Design the door leaf for the switch cabinet behind a grinding machine, where coolant and grit are about for two shifts a day; 200 are needed a year. From the middle of the cabinet, the top of its floor and the face of its 1.9 mm lips, the opening is 640 mm wide and runs from 45 to 615 mm high, the lid's rim hangs down to 638 mm, and two weld-on hinges, whose upper halves lie 110 to 150 and 530 to 570 mm high, have their axis 339 mm to the right and 9 mm out, with 14 mm barrels and wings that reach 7 mm toward the leaf. An 8 mm wide foam strip, 25 mm thick when free, seals leaf to frame, a 22 mm quarter-turn lock on the left reaches 42 mm sideways behind the lip with a cam 22 mm behind the leaf's outer face, and the leaf swings 120 degrees by hand, bears its own weight and must take an earth lead.

A flat sheet of this size would bow away from the foam, because one lock in the middle of the left edge holds it shut. The leaf is therefore a shallow pan of 1.9 mm sheet with all four edges folded in by 19 mm. A 19 mm strip of this sheet is 100 times as stiff on edge as lying flat. Laser cutting and folding need no tooling for 200 a year, and DC01 folds and welds well.

The lock's cam must pass just behind the lip, so the outer face stands 22 - 1.9 = 20 mm off the lips, near enough. The flanges then end 1 mm short of the frame: they shield the foam from splashes but don't touch before it is squeezed, from 25 to 18 mm.

At 663 x 632 mm the leaf covers the opening all round and stays 3 mm under the lid's rim. A leaf 664 mm wide would meet the hinge wings at 332 mm, but its edge would then be 339 - 332 = 7 mm from the hinge axis, touch the 14 mm barrels and rub on their fixed lower halves as it swings. At 663 mm it clears them by 0.5 mm, and the weld bridges this gap at the wings.

The lock's hole is 288 mm left of the middle, which puts 10 mm of cam behind the lip. It is 22.5 mm wide, because paint narrows it and a 22 mm hole would leave the lock's 22 mm body no clearance. Hinges and an earth stud are welded on before painting.

CAD program (FreeCAD, mm):

```python
"""Cabinet door.

The origin is the middle of the leaf's outer face, 319 mm above the top of the cabinet's floor
and 20 mm out from its lips. Seen from outside, x points right, y up and z toward the viewer.
"""

import FreeCAD as App
import Part
from FreeCAD import Vector
from math import sqrt

THIN = 1.9
SWITCH_CABINET = (-890, 700, 280, 662)
DOOR_LEAF = (SWITCH_CABINET[1] - 37, SWITCH_CABINET[3] - 30)  # its edge clears the hinge barrels by 0.5
DOOR_STANDOFF = 20
DOOR_LOCK = Vector(-SWITCH_CABINET[1] / 2 + 62, 0, 0)


def flange(edge, length, depth, t):
    """Bend and flange along y, folded down from the sheet's edge at x = edge."""
    y = -length / 2
    outer, inner = sqrt(2) * t, t / sqrt(2)
    a = Vector(edge, y, 0)
    b = Vector(edge + 2 * t, y, -2 * t)
    c = Vector(edge + 2 * t, y, -3 * t)
    d = Vector(edge + t, y, -3 * t)
    e = Vector(edge + t, y, -2 * t)
    f = Vector(edge, y, -t)
    profile = Part.Wire([
        Part.Arc(a, Vector(edge + outer, y, outer - 2 * t), b).toShape(),
        Part.LineSegment(b, c).toShape(),
        Part.LineSegment(c, d).toShape(),
        Part.LineSegment(d, e).toShape(),
        Part.Arc(e, Vector(edge + inner, y, inner - 2 * t), f).toShape(),
        Part.LineSegment(f, a).toShape(),
    ])
    bend = Part.Face(profile).extrude(Vector(0, length, 0))
    # below the bend the flange runs on into the corners
    leg = Part.makeBox(t, length + 1.4 * t, depth - 3 * t, Vector(edge + t, y - 0.7 * t, -depth))
    return bend.fuse(leg)


def pan(size, depth, t):
    """Sheet under z = 0 with flanges folded down."""
    width, height = size[0] - 4 * t, size[1] - 4 * t
    sheet = Part.makeBox(width, height, t, Vector(-width / 2, -height / 2, -t))
    side = flange(width / 2, height, depth, t)
    end = flange(height / 2, width, depth, t)
    origin, up = Vector(0, 0, 0), Vector(0, 0, 1)
    return sheet.multiFuse([
        side,
        end.rotated(origin, up, 90),
        side.rotated(origin, up, 180),
        end.rotated(origin, up, 270),
    ]).removeSplitter()


leaf = pan(DOOR_LEAF, DOOR_STANDOFF - 1, THIN)
# room for paint round the lock's 22 mm body
leaf = leaf.cut(Part.makeCylinder(22.5 / 2, THIN + 2, DOOR_LOCK - Vector(0, 0, THIN + 1)))

result = leaf
Part.show(result)
```
